Part: one of the two supports that hold a link's upper pin under the chassis of a lifting pallet truck.

Datum is the axis of the pin, which is 16 mm in diameter and horizontal. The chassis plate's flat underside lies 18 mm above it. The two supports stand 80 mm apart, with the link's 78 mm wide eye between them. The pin must not turn in its supports, and must line up through both.

The link pushes upward with 3.5 kN, shared by the pair, and swings up to 10 degrees from vertical. A bell crank moves in the same plane as your part, so keep within 35 mm of the pin's axis on the lower side. Each truck takes four, which makes 160 a year.

The force goes straight up into the chassis plate, so a short plate welded to its underside is enough, with the weld mostly in compression. I use 12 mm S355, laser-cut.

The outline is 34 mm wide and ends in a 17 mm radius round the pin. That leaves 9 mm of steel round the hole and stays well clear of the crank. At the top the sides run straight up to the chassis plate, which gives 34 mm of weld on each face.

Each lug carries 1.75 kN, so the pin presses on its 16 × 12 mm seat with 9 MPa. The thickness also gives the pin a 12 mm seat to be pressed into, which stops it from turning. The holes of a pair are reamed together after welding, so the pin goes through both.

CAD program (build123d, mm):

```python
"""Link lug. Hangs under the chassis plate, here called the wing; the link's pin is the y axis."""

import math
from build123d import *

X = Vector(1, 0, 0)
Y = Vector(0, 1, 0)
CHEEK_T = 12
CRANK_PIVOT = (-42, 88)
CRANK_TIP = (-125, 38)
LINK_L = 56
PIN_D = 16
WING_Z = 200


def rounded_edges(corners, closed=True):
    """Lines and arcs through corners (x, y) or (x, y, radius)."""
    runs = []
    for k, corner in enumerate(corners):
        here = Vector(*corner[:2])
        if len(corner) < 3 or not corner[2]:
            runs.append((here, None, here))
            continue
        back = (Vector(*corners[k - 1][:2]) - here).normalized()
        on = (Vector(*corners[(k + 1) % len(corners)][:2]) - here).normalized()
        half = math.acos(back.dot(on)) / 2
        leg = corner[2] / math.tan(half)
        runs.append((here + back * leg, here + (back + on).normalized() * (corner[2] / math.sin(half) - corner[2]), here + on * leg))
    edges = []
    for k, (start, middle, end) in enumerate(runs):
        if middle is not None:
            edges.append(Edge.make_three_point_arc(start, middle, end))
        if (closed or k + 1 < len(runs)) and (runs[(k + 1) % len(runs)][0] - end).length > 1e-6:
            edges.append(Edge.make_line(end, runs[(k + 1) % len(runs)][0]))
    return edges


def outline(*corners):
    """A flat face inside these corners."""
    return Face(Wire(rounded_edges(corners)))


def slab(sketch, axis, start, end, mode=Mode.ADD):
    """Extrudes a sketch along X (sketch in y, z), Y (in x, z) or Z (in x, y)."""
    plane = Plane.YZ if axis == X else Plane.XZ if axis == Y else Plane.XY
    extrude(Pos(axis * start) * (plane * sketch), amount=end - start, dir=axis, mode=mode)


def rounds(points, way, d, length, mode=Mode.ADD):
    """Cylinders that run from the points along way."""
    with Locations(*[Plane(tuple(p), z_dir=way) for p in points]):
        Cylinder(d / 2, length, align=(Align.CENTER, Align.CENTER, Align.MIN), mode=mode)


def holes(points, way, d, depth):
    rounds(points, way, d, depth, Mode.SUBTRACT)


def add_up(*points):
    return tuple(map(sum, zip(*points)))


LINK_FOOT = add_up(CRANK_PIVOT, CRANK_TIP)
LINK_HEAD = add_up(LINK_FOOT, (0, LINK_L))

top = WING_Z - LINK_HEAD[1]
with BuildPart() as lug:
    slab(outline((-17, top), (-17, -17, 17), (17, -17, 17), (17, top)), Y, -CHEEK_T / 2, CHEEK_T / 2)
    holes([(0, -CHEEK_T / 2, 0)], Y, PIN_D, CHEEK_T)

result = lug.part
```
